- Cross member low down in the welded frame of a carton magazine. It keeps the two side plates from racking when someone leans on the magazine: take 500 N sideways.
- The side plates are 1156 apart. Heights are counted down from the deck; distances run toward the machine.
- A square 80 tube joins the sides. Its front face is at 250, and it lies 475 to 555 below the deck.
- The side plates have a window that ends at 220; beyond that they are solid, down to 572 below the deck.
- Cables cross over it 120 below the deck and need at least 100 free under them.
- Indoors; 25 a year.

A flat sheet does this best, because it is stiff in its own plane. Its upper edge is free, so the load comes in through the welded ends. 500 N at the deck, 545 above the sheet's lower edge, makes 272 500 N mm, and each end takes half. On a section of 295 x 3 mm (43 500 mm³) that is only 3.1 MPa in bending; the shear, 272 500 / 1156 = 236 N, adds 0.27 MPa. Strength doesn't set the thickness. I take 3 mm because it welds to heavy plates without burning through.

The sheet lies on the tube's front face, where the side plates are solid, 27 mm clear of their windows. It fills the full 1156 between them, so both ends can be welded.

Its lower edge is 545 below the deck. That laps the tube by 70 and leaves a 10 mm step for the weld. The upper edge is at 250, which leaves 130 under the cables.

The result is a plain 1156 x 295 rectangle of S235, laser-cut without holes or bends, and powder-coated with the frame once that is welded.

The model, in build123d:

```python
"""Magazine back.

x runs across the magazine; the side plates' inner faces are at 192 and 1348.
y is the height, with the deck at 0. z starts on the tube's front face and runs away from the machine.
"""

from build123d import *

MODULE = 1540
HOUSING_X = 177
HOUSING_T = 3
MAG_PLATE_T = 12


def rect(x0, x1, y0, y1, r=0, mode=Mode.ADD):
    with Locations(((x0 + x1) / 2, (y0 + y1) / 2)):
        if r:
            RectangleRounded(abs(x1 - x0), abs(y1 - y0), r, mode=mode)
        else:
            Rectangle(abs(x1 - x0), abs(y1 - y0), mode=mode)


with BuildPart() as part:
    with BuildSketch():
        rect(HOUSING_X + HOUSING_T + MAG_PLATE_T, MODULE - HOUSING_X - HOUSING_T - MAG_PLATE_T, -545, -250)
    extrude(amount=HOUSING_T)

result = part.part
```
